- Lower body of a small tracked robot; 300 a year.
- Datum: robot's middle at desk level; x left, y back, z up, in mm. All but the ports repeats after half a turn about z.
- Gearmotor, 12 wide, 10 high, 24 long: axis at y 22.5, z 12.6, face at x 17.9. Face holes M1.6, 4.5 either side of a 4 mm bush.
- Motor clamp: screws at (15.3, 13.3) and (-10.6, 27.6), seat at z 17.6.
- Idler axle: brass insert 3.5 x 6 at (-19.5, 22.5, 12.6).
- Battery, 25 x 27 x 9, in the middle.
- Circuit board: underside z 22, screw at (14.8, -13.3).
- Cover, 39 x 66 outside, meets at z 17.8; screws at (±15.9, ±7).
- Side filler: ear 20 long, 1.6 thick, under the cover.
- Wheels start at x ±20.
- Rear ports in the cover: x ±7, above z 22.9.
- Load: 17 N up on one wheel, 8.4 outside the wall; falls from 750.

The tray has to hold two motors and two axles square, and let the motors drop in from above. It is printed in ABS on its belly, so saddles and posts grow upward from a 1.6 mm floor.

Each motor rests on that floor between saddles 12.3 mm wide. A slot 4.4 mm wide, open at the top of the side wall, lets shaft and bush come down with it. Countersunk holes either side of the slot take the face screws flush, clear of the wheel.

The insert sits in a block 7.9 mm wide that rises from the floor and leaves at least 2.2 mm of plastic round it against the axle's bending load. The hole runs 1 mm deeper than the insert, as room for melt. It is 3.2 mm wide, 0.3 mm less than the insert, so that the hot knurls sink into plastic; a hole as wide as the insert would give them nothing to grip, and the axle could pull out.

The filler's ear lies on a ledge 1.6 mm below the seam and hangs on a 2.4 mm peg until the cover clamps it. Lips 1 mm thick at both ends rise 1.6 mm into the cover and locate it. The cover's screw heads are sunk in the belly.

The part in build123d (millimetres):

```python
"""Tray."""

import math
from functools import cache
from build123d import *

WALL, RIB, FIT, EDGE_R, LEAD_IN, REVEAL = 1.6, 1.2, 0.2, 2.5, 0.3, 0.25
SHORT_SCREW = 8
BOSS_D, PILOT_D, CLEAR_D, COUNTERBORE_D = 4.4, 1.6, 2.3, 4.2
BODY_W, BODY_L, BELLY_Z, SEAM_Z = 39, 66, 6, 17.8
CHIN_Z, CHIN_RUN, CHIN_R = 12, 4, 3.5
NOSE_Z, TAIL_Z, ROOF_ANGLE, CREASE_R = 32, 31, 28, 3
NECK_Y, NECK_Z, DECK_TILT = -16, 44.6, 6.5
LIP_T, LIP_H = 1, 1.6
POST_D = 6
POST_X = 15.9
POST_Y = 7
POST_SEAT_Z = 13.8
EAR_L, PEG_D, PEG_H = 20, 2.4, 2.6
INNER_X, INNER_Y, FLOOR_Z = BODY_W / 2 - WALL, BODY_L / 2 - WALL, BELLY_Z + WALL
POSTS = [(side * POST_X, end * POST_Y) for side in (1, -1) for end in (1, -1)]
WHEELBASE, AXLE_Z = 45, 12.6
INSERT_D, INSERT_L, INSERT_WALL, INSERT_ROOM = 3.5, 6, 2.2, 1  # brass heat-set insert M2.5
INSERT_HOLE_D = 3.2  # as printed, narrower than the insert, so that its knurls melt in
AXLE_Y = WHEELBASE / 2
MOTOR_W = 12
MOTOR_H = 10
GEARBOX_L = 9
CAN_L = 15
BUSH_D = 4
MOTOR_PLAY = 0.3
FACE_HOLE_X = 4.5
FACE_HOLE_D = 1.6
TERMINAL_Y = 3.5
TERMINAL_L = 2
FACE_SCREW_L = 2.5
FACE_HEAD_D = 3
FACE_HEAD_RIM = 0.25
SADDLE_Z, SADDLES = 15, [(-5, -2), (11, INNER_X)]
CLAMP_SCREWS = [(15.3, 13.3), (-10.6, 27.6)]
MOTOR_END, MOTOR_TOP = INNER_X - GEARBOX_L - CAN_L, AXLE_Z + MOTOR_H / 2
BASE_CELL = (27, 25)
CELL_PLAY = 0.4
CELL_END_PLAY = 0.6
DRIVE_REAR = INNER_Y - FIT
DRIVE_Z = 22
DRIVE_T = 1.2
DRIVE_SCREW = (14.8, -13.3)
WAIST_W = 25.6
PORT_SETBACK, BAY_W, BAY_H, BAY_DEPTH, NAIL_ROOM = 2.5, 12.6, 6.8, 0.8, 3.6  # the bay takes the 12.35 x 6.5 body of a USB Type-C plug
BASE_USB, BASE_SWITCH = (7, DRIVE_REAR - PORT_SETBACK, 180), (-7, DRIVE_REAR - PORT_SETBACK, 180)
USB_H = 3.26
USB_HOLE_W = 9.6
USB_HOLE_H = 3.9
SWITCH_H = 1.4
LEVER_SLOT_W = 3.6
LEVER_SLOT_H = 1.6
DECK = Pos(0, NECK_Y, NECK_Z) * Rot(-DECK_TILT, 0, 0)
STANDING, HANGING = (Align.CENTER, Align.CENTER, Align.MIN), (Align.CENTER, Align.CENTER, Align.MAX)
CUT = Mode.SUBTRACT


def tan(degrees):
    return math.tan(math.radians(degrees))


def about(middle, size):
    return middle - size / 2, middle + size / 2


def block(x, y, z, mode=Mode.ADD):
    """A box between three pairs of coordinates."""
    with Locations(tuple(sum(pair) / 2 for pair in (x, y, z))):
        Box(*(abs(b - a) for a, b in (x, y, z)), mode=mode)


def peg(x, y, z, d, mode=Mode.ADD):
    """An upright cylinder between a pair of heights."""
    with Locations((x, y, min(z))):
        Cylinder(d / 2, abs(z[1] - z[0]), align=STANDING, mode=mode)


def pilot(mouth, depth):
    """The pilot of a tapping screw, with its lead-in; it runs down the -z of its place."""
    with Locations(mouth):
        Cylinder(PILOT_D / 2, depth, align=HANGING, mode=CUT)
        Cone(PILOT_D / 2, PILOT_D / 2 + LEAD_IN, LEAD_IN, align=HANGING, mode=CUT)


def countersink(mode, play=0):
    """A motor screw, or with play its hole; the head's top lies on z = 0."""
    head, shank = (FACE_HEAD_D + play) / 2, (FACE_HOLE_D + play) / 2
    with Locations((0, 0, -FACE_HEAD_RIM)):
        Cylinder(head, FACE_HEAD_RIM, align=STANDING, mode=mode)
        Cone(shank, head, head - shank, align=HANGING, mode=mode)
    Cylinder(shank, FACE_SCREW_L, align=HANGING, mode=mode)


def facing_back(y):
    """A plane across the robot at y, with x and z as its axes; it extrudes toward -y."""
    return Plane.XZ.offset(-y)


def port_bay(usb, switch, board_top):
    """A shallow bay round a USB-C socket and a switch, for the plug's body and a fingernail."""
    ends = [*about(usb[0], BAY_W), *about(switch[0], 2 * NAIL_ROOM)]
    with BuildSketch() as bay:
        with Locations((min(ends), board_top + USB_H / 2)):
            RectangleRounded(max(ends) - min(ends), BAY_H, RIB, align=(Align.MIN, Align.CENTER))
    return bay.sketch


@cache
def base_skin(inset=0):
    """The base's outside; with an inset, the room in it."""
    half = BODY_L / 2
    ridge_y = (TAIL_Z - NOSE_Z) / (2 * tan(ROOF_ANGLE))
    hull = [(-half, CHIN_Z), (CHIN_RUN - half, BELLY_Z), (half - CHIN_RUN, BELLY_Z), (half, CHIN_Z), (half, TAIL_Z),
            (ridge_y, NOSE_Z + (half + ridge_y) * tan(ROOF_ANGLE)), (-half, NOSE_Z)]
    with BuildPart() as skin:
        with BuildSketch(Plane.YZ) as side:
            Polygon(*hull, align=None)
            fillet([v for v in side.vertices() if v.Y <= CHIN_Z], CHIN_R)
            fillet([v for v in side.vertices() if TAIL_Z <= v.Y <= NOSE_Z], CREASE_R)
            if inset:
                offset(amount=-inset)
        extrude(amount=BODY_W / 2 - inset, both=True)
        fillet([e for f in skin.faces().filter_by(Axis.X) for e in f.edges()], EDGE_R - inset)
        with BuildSketch(Plane.XY.offset(NOSE_Z)):  # the neck, which carries the sloping deck
            with Locations((0, NECK_Y / 4)):
                RectangleRounded(BODY_W - 2 * inset, -1.5 * NECK_Y - 2 * inset, EDGE_R - inset)
        extrude(amount=NECK_Z - NOSE_Z + WALL)
        split(bisect_by=Plane(DECK).offset(-inset), keep=Keep.BOTTOM)
    return skin.part


def port_windows():
    """(x, width, sill, lintel) of the USB-C socket's and the switch's windows in the tail."""
    top = DRIVE_Z + DRIVE_T
    return [(BASE_USB[0], USB_HOLE_W, *about(top + USB_H / 2, USB_HOLE_H)), (BASE_SWITCH[0], LEVER_SLOT_W, *about(top + SWITCH_H / 2, LEVER_SLOT_H))]


@cache
def make_tray():
    seat, insert_boss = MOTOR_W + MOTOR_PLAY, INSERT_D + 2 * INSERT_WALL
    ledge, lip_y = SEAM_Z - WALL, INNER_Y - FIT
    with BuildPart() as tray:
        add(base_skin())
        add(base_skin(WALL), mode=CUT)
        split(bisect_by=Plane.XY.offset(SEAM_Z), keep=Keep.BOTTOM)
        with BuildSketch(Plane.XY.offset(SEAM_Z)):  # the seam's shadow line
            Rectangle(BODY_W + WALL, BODY_L + WALL)
            RectangleRounded(BODY_W - 2 * REVEAL, BODY_L - 2 * REVEAL, EDGE_R - REVEAL, mode=CUT)
        extrude(amount=-REVEAL, mode=CUT)
        # The inside is the same after half a turn: one motor, one idler, one board post and a sill for the screws a side
        with PolarLocations(0, 2):
            for x in SADDLES:
                block(x, (AXLE_Y - seat / 2 - RIB, BODY_L / 2), (BELLY_Z, SADDLE_Z))
            block((MOTOR_END - MOTOR_PLAY - RIB, MOTOR_END), about(AXLE_Y, 2 * TERMINAL_Y), (BELLY_Z, FLOOR_Z + TERMINAL_L))
            block((-INNER_X, INSERT_L + INSERT_ROOM + WALL - BODY_W / 2), about(AXLE_Y, insert_boss), (BELLY_Z, AXLE_Z + insert_boss / 2))
            block((POST_X - POST_D / 2, INNER_X), (DRIVE_SCREW[1] - BOSS_D / 2, AXLE_Y - seat / 2), (BELLY_Z, ledge))
            for x, y in CLAMP_SCREWS:
                peg(x, y, (BELLY_Z, MOTOR_TOP), BOSS_D)
            for x, y in (CLAMP_SCREWS[0], DRIVE_SCREW):
                block((x, INNER_X), about(y, WALL), (BELLY_Z, MOTOR_TOP))
        add(base_skin(), mode=Mode.INTERSECT)
        with PolarLocations(0, 2):
            peg(*DRIVE_SCREW, (ledge, DRIVE_Z), BOSS_D)
        with BuildSketch(Plane.YZ):
            Polygon((INNER_Y, ledge - RIB), (INNER_Y, SEAM_Z), (lip_y, SEAM_Z), (lip_y, SEAM_Z + LIP_H - LEAD_IN),
                    (lip_y - LEAD_IN, SEAM_Z + LIP_H), (lip_y - LIP_T, SEAM_Z + LIP_H), (lip_y - LIP_T, ledge), align=None)
            mirror(about=Plane.YZ)
        extrude(amount=INNER_X - EDGE_R + WALL, both=True)
        # A rest for the board, and the tongues that close the cover's windows from below
        block(about(0, WAIST_W), (lip_y - LIP_T, lip_y), (SEAM_Z, DRIVE_Z))
        for x, width, sill, _ in port_windows():
            block(about(x, width - 2 * FIT), (lip_y, BODY_L / 2), (SEAM_Z, DRIVE_Z))
            block(about(x, width - 2 * FIT), (INNER_Y, BODY_L / 2), (DRIVE_Z, sill))
        with BuildSketch(facing_back(BODY_L / 2)):
            add(port_bay(BASE_USB, BASE_SWITCH, DRIVE_Z + DRIVE_T))
        extrude(amount=BAY_DEPTH, mode=CUT)
        block(about(0, BASE_CELL[1] + 2 * CELL_PLAY), about(0, BASE_CELL[0] + 2 * CELL_END_PLAY), (FLOOR_Z, ledge), CUT)  # the cell's bay
        with BuildSketch(Plane.YZ.offset(MOTOR_END - MOTOR_PLAY)):
            with Locations((AXLE_Y, FLOOR_Z)):
                Rectangle(seat, SADDLE_Z - FLOOR_Z, align=(Align.CENTER, Align.MIN))
            with Locations((AXLE_Y, SADDLE_Z)):
                Trapezoid(seat + 2 * LEAD_IN, LEAD_IN, 45, rotation=180, align=(Align.CENTER, Align.MIN))
        motor_room = extrude(amount=INNER_X - MOTOR_END + MOTOR_PLAY, mode=Mode.PRIVATE)
        with PolarLocations(0, 2):
            add(motor_room, mode=CUT)
            block((INNER_X, BODY_W / 2), about(AXLE_Y, BUSH_D + 2 * FIT), (AXLE_Z, SEAM_Z), CUT)
            block((INNER_X - WALL, BODY_W / 2), about(0, EAR_L + 2 * FIT), (ledge, SEAM_Z), CUT)
            with Locations((POST_X, 0, ledge)):  # the side block hangs on this peg until the cover clamps it
                Cylinder(PEG_D / 2, PEG_H - LEAD_IN, align=STANDING)
                with Locations((0, 0, PEG_H - LEAD_IN)):
                    Cone(PEG_D / 2, PEG_D / 2 - LEAD_IN, LEAD_IN, align=STANDING)
            with Locations(*[Pos(BODY_W / 2, AXLE_Y + y, AXLE_Z) * Rot(0, 90, 0) for y in (FACE_HOLE_X, -FACE_HOLE_X)]):
                countersink(CUT, FIT)
            with Locations(Pos(INNER_X, AXLE_Y, AXLE_Z) * Rot(0, 90, 0)):
                Cylinder(BUSH_D / 2 + FIT, WALL, align=STANDING, mode=CUT)
            with Locations(Pos(-BODY_W / 2, AXLE_Y, AXLE_Z) * Rot(0, 90, 0)):  # the insert's hole, before the insert is melted in
                Cone(INSERT_HOLE_D / 2 + LEAD_IN, INSERT_HOLE_D / 2, LEAD_IN, align=STANDING, mode=CUT)
                Cylinder(INSERT_HOLE_D / 2, INSERT_L + INSERT_ROOM, align=STANDING, mode=CUT)
            for x, y in CLAMP_SCREWS:
                pilot(Pos(x, y, MOTOR_TOP), SHORT_SCREW)
            pilot(Pos(*DRIVE_SCREW, DRIVE_Z), SHORT_SCREW)
        for x, y in POSTS:
            peg(x, y, (BELLY_Z, POST_SEAT_Z), COUNTERBORE_D, CUT)
            peg(x, y, (BELLY_Z, ledge), CLEAR_D, CUT)
    return tray.part


result = make_tray()
```
